An energy chain must be towed by a travelling carriage whose nearest beam stands to one side of it. The datum is midway between the two 5.5 mm holes, 60 mm apart along the travel, in the chain's end bracket. The bracket is 3 mm thick and is screwed on from below. The carriage's beam begins 140 mm further along the travel; its top spans 121 to 221 mm sideways, is flat from 133 to 209 mm, and lies level with the bracket's upper face. The chain weighs on the piece with about 30 N and drags with about 50 N, reversing four times a minute. Hoses and cables pass close above. Twenty a year are needed, for a dry hall.

Bracket and beam top share one level, so a flat plate can lie on both without a fold. It is 6 mm S235, laser-cut, tapped, tumbled and painted.

The plate starts as a 90 mm wide pad over the bracket, crosses diagonally, and ends as a 65 mm wide tongue. The tongue lies 80 mm along the beam's top, where it is welded round its edge. The chain's 30 N, 140 mm from the beam's end, makes 4.2 Nm; on a section of 65 x 6 mm that is about 11 MPa. The load also hangs 168 mm to the side of the tongue's middle, and so twists it with 5.0 Nm, which is about 7 MPa of shear. Together these come to about 16 MPa, and with the drag's 2 MPa to less than 20 MPa, against the 235 MPa at which S235 yields.

The thickness also serves the screws. Two M5 threads 60 mm apart get more than seven turns each, so the bracket is fixed from below with no nuts to hold. The corners are rounded, as hoses and cables pass close by, and the piece is small enough to tumble instead of being dressed by hand.

The model, in CadQuery:

```python
"""Tow lug."""

import cadquery as cq

EYE_SCREWS = 60
TOW_LUG = 6

# corners (u, v, radius)
points = [
    (-45, -20, 5),
    (45, -20, 5),
    (45, 85, 10),
    (95, 135, 10),
    (220, 135, 5),
    (220, 200, 5),
    (65, 200, 10),
    (-45, 90, 10),
]

p = cq.Workplane("XY").polyline([(u, v) for u, v, radius in points]).close().extrude(TOW_LUG)
for u, v, radius in points:
    p = p.edges(cq.selectors.NearestToPointSelector((u, v, TOW_LUG / 2))).fillet(radius)

result = (
    p.faces(">Z")
    .workplane(origin=(0, 0, 0))
    .rarray(EYE_SCREWS, 1, 2, 1)
    .hole(5)
)
```
